This part joins a drone's arm tube to its hinge. Origin: middle of the fixed block's outer face; x outward, y across, z up, in mm.

The block's lugs leave 37 of height round the pivot (0, −20), in a recess of 7.7 radius. A 5.95 sleeve runs through; its 7.95 head ends at z 17.3 and presses three disc springs, 12.5 across, and a 0.5 shim, 2.84 tall together, with 650 N. Plates lie at z ±24. Folding turns the part 132.5° about the pivot toward −y, past the lugs, which reach 8.5 from the pivot. Open, the part rests on x = 0 and is drawn in by an M4 screw with a 9 mm washer at y 32.5, z 0.

The tube, 25 outside and 23 inside, rises 5° on an axis through (6, 0, 0), starts 2 along it and has a 4.3 cross hole 17.5 from that end. Two power leads in a 7 mm sleeve run through and need an anchor that can be reached when folded. Thrust: 29.4 N up at x 250. Quantity: 400 a year.

The part is a door with a collar on it. The door is 6 mm thick and 47.4 mm tall, clearing each plate by 0.3 mm. Its height sets the lever against the 7.4 N m of thrust: about 320 N at the top edge. It is solid beside the barrel, where the hinge pulls, and a ribbed shell with a 1.2 mm skin further out.

The collar is 33 mm across and holds the tube on two bonded lands, 22 mm apart between centres, so the inner one carries about 6.5 / 0.022 = 295 N. Ribs above and below lead that into the door.

Inside the tube, a 6.7 mm sleeve round the cross bolt stops it crushing the tube and keeps the leads off its thread. A tongue behind the door takes a cable tie.

A cup in the barrel's top holds the springs while the arm is slid in. Sintered PA12 allows all this in one piece; only the hinge bore is reamed, on a 6 mm land at each end.

CAD program (CadQuery, mm):

```python
"""Arm socket."""

import math
import cadquery as cq

M4_CLEAR = 4.3
M4_SEAT = 9.2
LEAD_IN = 0.5
GAP = 48
EAR_W = 56
EAR_END = 166
BUSH_LEAD = 0.3
SEAM = 160
PIVOT = (0, -20)
HINGE_LUG_T, HINGE_PLAY, BARREL_R, LUG_SWEEP = 5.5, 0.3, 6, 8.8
HINGE_BORE = 6
BARREL_RELIEF, BARREL_LAND = 9, 6
KNUCKLE = GAP / 2 - HINGE_LUG_T
HINGE_DISC = (12.5, 6.2, 0.7, 1)
HINGE_DISCS = 3
SHIM = (12, 6, 0.5)  # its thickness is picked at assembly, and takes up the scatter of the sintered pieces
CUP_R, CUP_PLAY = 7.4, 0.2  # keeps the springs together while the barrel goes into its fork
CUP_FLOOR = KNUCKLE - LEAD_IN - SHIM[2] - HINGE_DISCS * HINGE_DISC[3]
LOCK_Y = 32.5
LOCK_R = 5.5
LOCK_ROOT = 15
LOCK_SINK = 2
LOCK_WAY = 4.5
DOOR_T = EAR_END - SEAM
DOOR_SKIN, DOOR_RIM, DOOR_R = 1.2, 2.2, 3
WIRE_WAY, GUARD_D, TONGUE_W, TONGUE_T, TONGUE_END = 21, 6.7, 5, 2, -13
ROOT_D, ROOT_LEN, FLARE_D, FLARE_LEN = 33, 29, 38, 5
ROOT_RIB_W, ROOT_BLEND = 6, (12, 10.5)
ROOT_RIB = [(-2.5, 23.6, 23.3), (23, 18.5, 23.1), (28.3, 17.4, 17)]  # along the arm: height over and under its axis
CROSS_AT, CROSS_GRIP, CROSS_PAD = 19.5, 33, 10
ROOT_RELIEF = (7, 24.5)
DIHEDRAL = 5
TUBE_D = 25
TUBE_WALL = 1
TUBE_START = 2
SOCKET_PLAY, RELIEF_D = 0.2, 29.4


def span(plane, x0, x1, y0, y1):
    """A rectangle between these limits, on the plane."""
    return cq.Workplane(plane).moveTo(x0, y0).rect(x1 - x0, y1 - y0, centered=False)


ARM_AXIS = cq.Plane(
    origin=(DOOR_T, 0, 0),
    xDir=(0, 1, 0),
    normal=(math.cos(math.radians(DIHEDRAL)), 0, math.sin(math.radians(DIHEDRAL))),
)
ARM_SECTION = cq.Plane(origin=(DOOR_T, 0, 0), xDir=(0, 1, 0), normal=(-ARM_AXIS.yDir).toTuple())


def across_arm(diameter, length):
    """A cylinder on the axis of the cross bolt."""
    center = ARM_AXIS.toWorldCoords((0, 0, CROSS_AT)).toTuple()
    return cq.Workplane("XZ", origin=center).circle(diameter / 2).extrude(length / 2, both=True)


def lock_lug(root, length):
    """Runs along x from the seam, where its edge is broken."""
    return (
        cq.Workplane("YZ")
        .moveTo(EAR_W / 2 - root, -LOCK_ROOT / 2)
        .lineTo(EAR_W / 2, -LOCK_ROOT / 2)
        .lineTo(EAR_W / 2 + 2, -LOCK_R)
        .lineTo(LOCK_Y, -LOCK_R)
        .threePointArc((LOCK_Y + LOCK_R, 0), (LOCK_Y, LOCK_R))
        .lineTo(EAR_W / 2 + 2, LOCK_R)
        .lineTo(EAR_W / 2, LOCK_ROOT / 2)
        .lineTo(EAR_W / 2 - root, LOCK_ROOT / 2)
        .close()
        .extrude(length)
        .faces("<X")
        .edges()
        .chamfer(LEAD_IN)
    )


def root_ribs(stations, inset=0):
    """The ribs over and under the collar, blended into it; with an inset, the room inside them."""
    edge, (out, up) = ROOT_RIB_W / 2 - inset / 2, (size - inset for size in ROOT_BLEND)
    sections = []
    for along, top, low in stations:
        over, under = top - inset, low - inset
        section = (
            cq.Workplane(ARM_AXIS)
            .workplane(offset=along)
            .moveTo(out, up)
            .sagittaArc((edge, over), (over - up) / 12)
            .lineTo(-edge, over)
            .sagittaArc((-out, up), (over - up) / 12)
            .lineTo(-out, -up)
            .sagittaArc((-edge, -under), (under - up) / 12)
            .lineTo(edge, -under)
            .sagittaArc((out, -up), (under - up) / 12)
            .close()
        )
        sections.append(section.val())
    return cq.Workplane(obj=cq.Solid.makeLoft(sections, True))


def bolt_guard():
    """Reaches into the arm tube: a sleeve round the cross bolt keeps the leads off it and the tube from being crushed, and a tongue takes the loom's tie."""
    tube_room = (
        cq.Workplane(ARM_AXIS)
        .workplane(offset=CROSS_AT)
        .circle(TUBE_D / 2 - TUBE_WALL - SOCKET_PLAY)
        .extrude(GUARD_D, both=True)
    )
    guard = across_arm(GUARD_D, TUBE_D).intersect(tube_room)
    for limits in (
        (-TONGUE_W / 2, TONGUE_W / 2, TONGUE_END, CROSS_AT),
        (-TONGUE_W, TONGUE_W, TONGUE_END, TONGUE_END + TONGUE_T),
        (-RELIEF_D / 2, RELIEF_D / 2 + LEAD_IN, -TUBE_START, TUBE_START - LEAD_IN),
    ):
        guard = guard.union(span(ARM_SECTION, *limits).extrude(TONGUE_T / 2, both=True))
    return guard


half, height = EAR_W / 2, GAP / 2 - HINGE_PLAY
edge, rim = PIVOT[1] + LUG_SWEEP, KNUCKLE - LEAD_IN
bore, pin = (TUBE_D + SOCKET_PLAY) / 2, HINGE_BORE / 2

slab = span("XY", 0, DOOR_T, PIVOT[1], half - DOOR_R).extrude(rim, both=True)
leaf = (
    span("XY", 0, DOOR_T, edge, half)
    .extrude(height, both=True)
    .edges("|Z and >X and >Y")
    .fillet(DOOR_R)
)
# the barrel stands on the lower lug
barrel = (
    cq.Workplane("XZ", origin=(*PIVOT, 0))
    .polyline([
        (0, -KNUCKLE), (BARREL_R - LEAD_IN, -KNUCKLE), (BARREL_R, -rim), (BARREL_R, CUP_FLOOR - 3), (CUP_R, CUP_FLOOR - 1),
        (CUP_R, rim - BUSH_LEAD), (CUP_R - BUSH_LEAD, rim), (0, rim),
    ])
    .close()
    .revolve(360, (0, 0, 0), (0, 1, 0))
)
collar = (
    cq.Workplane(ARM_SECTION)
    .polyline([
        (0, -2), (FLARE_D / 2, -2), (FLARE_D / 2, 2), (ROOT_D / 2 + 1, 3), (ROOT_D / 2 + 1, FLARE_LEN + 2), (ROOT_D / 2, FLARE_LEN + 3),
        (ROOT_D / 2, ROOT_LEN - LEAD_IN), (ROOT_D / 2 - LEAD_IN, ROOT_LEN), (0, ROOT_LEN),
    ])
    .close()
    .revolve(360, (0, 0, 0), (0, 1, 0))
)
socket = (
    root_ribs(ROOT_RIB)
    .union(slab)
    .union(leaf)
    .union(lock_lug(DOOR_R, DOOR_T))
    .union(barrel)
    .union(collar)
)

# The door is solid by the barrel and a ribbed shell beyond, open at the back, and the ribs are hollow toward the bore
pockets = (
    cq.Sketch()
    .push([((half - DOOR_R) / 2, 0)])
    .rect(half - DOOR_R, 2 * (height - DOOR_RIM))
    .reset()
    .circle(ROOT_D / 2, mode="s")
    .push([(half / 2, 0)])
    .rect(half, LOCK_ROOT, mode="s")
    .reset()
    .rect(DOOR_RIM, GAP, mode="s")
)
well = (
    cq.Sketch()
    .circle(RELIEF_D / 2)
    .push([((edge + DOOR_RIM - half) / 2, 0)])
    .rect(edge + DOOR_RIM + half, 2 * height, mode="s")
    .reset()
)
(start, top, _), (knee, knee_top, knee_low) = ROOT_RIB[:2]
hollow = (ROOT_RELIEF[0], knee - LEAD_IN)
socket = (
    socket
    .cut(cq.Workplane("YZ").placeSketch(pockets).extrude(DOOR_T - DOOR_SKIN))
    .cut(cq.Workplane("YZ").placeSketch(well).extrude(DOOR_T - DOOR_SKIN))
    .cut(cq.Workplane(ARM_AXIS).workplane(offset=TUBE_START - DOOR_SKIN).placeSketch(well).extrude(-DOOR_T))
    .cut(root_ribs([(along, top + (knee_top - top) * (along - start) / (knee - start), knee_low) for along in hollow], DOOR_SKIN))
    .cut(cq.Workplane("YZ").circle(WIRE_WAY / 2).extrude(DOOR_T + FLARE_LEN, both=True))
    .copyWorkplane(cq.Workplane("YZ", origin=(DOOR_T, 0, 0)))
    .pushPoints([(LOCK_Y, 0)])
    .cboreHole(LOCK_WAY, M4_SEAT, LOCK_SINK, DOOR_T)
)

# The tube is bonded to a land at each end of the collar, and to the bolt's two pads
relief = (
    cq.Workplane(ARM_AXIS)
    .workplane(offset=ROOT_RELIEF[0])
    .circle(RELIEF_D / 2)
    .extrude(ROOT_RELIEF[1] - ROOT_RELIEF[0])
)
tube_way = (
    cq.Workplane(ARM_SECTION)
    .polyline([
        (0, TUBE_START), (bore, TUBE_START), (bore, ROOT_LEN - LEAD_IN), (bore + LEAD_IN, ROOT_LEN),
        (bore + LEAD_IN, ROOT_LEN + 3), (0, ROOT_LEN + 3),
    ])
    .close()
    .revolve(360, (0, 0, 0), (0, 1, 0))
)
cup, foot, head = (HINGE_DISC[0] + CUP_PLAY) / 2, BARREL_LAND - KNUCKLE, CUP_FLOOR - BARREL_LAND
pin_way = (
    cq.Workplane("XZ", origin=(*PIVOT, 0))
    .polyline([
        (0, -KNUCKLE), (pin, -KNUCKLE), (pin, foot), (BARREL_RELIEF / 2, foot + 2), (BARREL_RELIEF / 2, head - 2), (pin, head),
        (pin, CUP_FLOOR), (cup, CUP_FLOOR), (cup, rim), (0, rim),
    ])
    .close()
    .revolve(360, (0, 0, 0), (0, 1, 0))
)
socket = (
    socket
    .cut(relief)
    .union(across_arm(CROSS_PAD, CROSS_GRIP))
    .cut(tube_way)
    .union(bolt_guard())
    .cut(across_arm(M4_CLEAR, CROSS_GRIP))
    .cut(pin_way)
)

result = socket
```
